A fixed mouthpiece leads air from a filter chamber down into a turning fan wheel. The datum is the top of the fan housing's lid, on the wheel's axis.

- The lid has an opening of 306 mm and six M6 threads on a 326 mm circle. The part is fitted from above, after the wheel.
- The wheel's inlet is a straight neck with a 184 mm bore. It begins 42 mm below the datum and is 8 mm long. It turns at 2,800 rpm.
- The running gap must be 2 to 3 mm all round: less may touch, more lets air leak back. Housing and wheel are welded, so their axes may differ by some tenths of a millimetre.
- A soft foam ring, 260 mm inside and 296 mm outside, presses on the part from above and needs a flat seat.
- Flow up to 1,270 m³/h, with little loss and noise.
- Quantity: 400 a year.

Everything here is round and thin, so the part is spun from 1.5 mm DC01, then drilled and powder coated. Simple spinning tools suit 400 a year.

The neck is 179 mm outside, which leaves 2.5 mm to the wheel's 184 mm bore. It reaches 50 mm below the lid and so fills the full 8 mm of the wheel's neck. That makes the leak path long as well as narrow.

Air enters over a 40 mm radius, which keeps it on the wall as it turns downward. The throat is 176 mm, or 243 cm². At 1,270 m³/h that gives 0.353 / 0.0243 = 14.5 m/s.

The rim is 348 mm across and flat from a diameter of 256 mm outward, so the foam ring lies wholly on the flat. Its six holes are 8 mm for M6 screws. The cone can thus shift 1 mm any way and be centred to the wheel before it is done up.

The part in build123d (millimetres):

```python
"""Inlet cone. The underside of its rim is z = 0."""

from math import cos, radians, sin
from build123d import *

SHEET = 1.5
EYE_D = 184
CONE_GAP, CONE_R, CONE_H, CONE_RIM_D, CONE_CIRCLE, CONE_SCREWS, CONE_HOLE = 2.5, 40, 50, 348, 326, 6, 8
CONE_THROAT = EYE_D / 2 - CONE_GAP - SHEET
CONE_MOUTH = CONE_THROAT + CONE_R
X = Vector(1, 0, 0)
Z = Vector(0, 0, 1)


def aim(point, way):
    """The place at a point whose z runs along way."""
    return Plane(point, z_dir=way).location


def ring_of(diameter, count, start=0):
    return [(diameter / 2 * cos(radians(start + 360 * k / count)), diameter / 2 * sin(radians(start + 360 * k / count))) for k in range(count)]


def drill(points, way, d, depth=4):
    """Holes through the sheet at these points."""
    with Locations(*[aim(p, way) for p in points]):
        Hole(d / 2, depth)


def walk(start, heading, path):
    """The point and direction at which each step begins, and at the end; path has lengths and (radius, angle) turns to the left, or to the right if the angle is negative."""
    marks = [(Vector(start), X.rotate(Axis.Z, heading))]
    for step in path:
        here, way = marks[-1]
        if isinstance(step, tuple):
            radius, angle = step
            spoke = way.rotate(Axis.Z, -90 if angle > 0 else 90) * radius
            marks.append((here - spoke + spoke.rotate(Axis.Z, angle), way.rotate(Axis.Z, angle)))
        else:
            marks.append((here + way * step, way))
    return marks


def alongside(start, heading, path, offset):
    """The edges that run at a distance to the right of a path."""
    marks = walk(start, heading, path)
    points = [here + way.rotate(Axis.Z, -90) * offset for here, way in marks]
    return [Edge.make_tangent_arc(a, way, b) if isinstance(step, tuple) else Edge.make_line(a, b) for a, b, (_, way), step in zip(points, points[1:], marks, path)]


def band(start, heading, path, t):
    """The section of a rolled or spun sheet whose left face runs along a path."""
    left, right = (alongside(start, heading, path, offset) for offset in (0, t))
    face = Face(Wire([*left, Edge.make_line(left[-1] @ 1, right[-1] @ 1), *right, Edge.make_line(left[0] @ 0, right[0] @ 0)]))
    return face if face.normal_at().Z > 0 else -face


with BuildPart() as part:
    revolve(Plane.XZ * band((CONE_RIM_D / 2, 0), 180, [CONE_RIM_D / 2 - CONE_MOUTH, (CONE_R - SHEET, 90), CONE_H - CONE_R + SHEET], SHEET), Axis.Z)
    drill(ring_of(CONE_CIRCLE, CONE_SCREWS), Z, CONE_HOLE)  # with play, to centre it in the impeller

result = part.part
```
